- A small outside cover that gives an M8 screw a flat seat on the curved side of a robot's belly pan, and hides the hole.
- Datum: the screw's axis, square to the wall.
- The pan is a thin plastic wall, curved lengthwise at 630 mm radius and straight upward, with an 8.5 mm hole.
- Screw: M8 with a 14 mm button head; its nut is inside the pan.
- Under the screw's head, stand no more than 4 mm proud.
- Keep within 18 mm above and below the axis.
- Load: the screw's clamp, and scuffs.
- 400 a year.

A 14 mm button head alone would press on a narrow ring round the 8.5 mm hole and could mark the thin wall. The cover spreads the clamp and gives the head a flat seat: its back is hollowed to 630 mm radius, and its front is plane. Printed in PA12 and coloured navy, it needs no tool for the hollow back.

It is 72 mm long and 28 mm high with 8 mm corners. At the screw it is 1.9 mm thick. Through that thickness the clamp spreads at about 45°, from the 14 mm head to a circle of about 18 mm on the wall, which doubles the area pressed; the rest of the cover carries little. Toward the ends the wall falls away by about 1 mm, and the cover grows to 2.9 mm to follow it.

At the screw the front stands 2 mm proud, and its edge is rounded at 1.5 mm, so that scuffs meet no sharp corner. The screw's round head stands 4.4 mm further out. The hole is 8.5 mm, the same as in the pan.

The model, in FreeCAD:

```python
"""Pan cover."""

import FreeCAD as App
import Part
from FreeCAD import Vector

GLUE = 0.1
FLANK_R = 630
PAN_COVER = (72, 28, 2)

PAN_COVER_SCREW = 8


def make_pan_cover():
    """A raised cover on the pan, with one bright screw; it lies on the wall's curve."""
    length, high, proud = PAN_COVER
    p = Part.makeBox(length, high, proud + 3, Vector(-length / 2, -high / 2, -3))
    p = p.makeFillet(8, [e for e in p.Edges if e.BoundBox.ZLength > 1])
    p = p.makeFillet(1.5, [e for e in p.Edges if e.CenterOfMass.z > proud - 0.01])
    p = p.cut(Part.makeCylinder(FLANK_R, 2 * high, Vector(0, -high, GLUE - FLANK_R), Vector(0, 1, 0)))
    return p.cut(Part.makeCylinder(PAN_COVER_SCREW / 2 + 0.25, proud + 5, Vector(0, 0, -4)))


result = make_pan_cover()
Part.show(result)
```
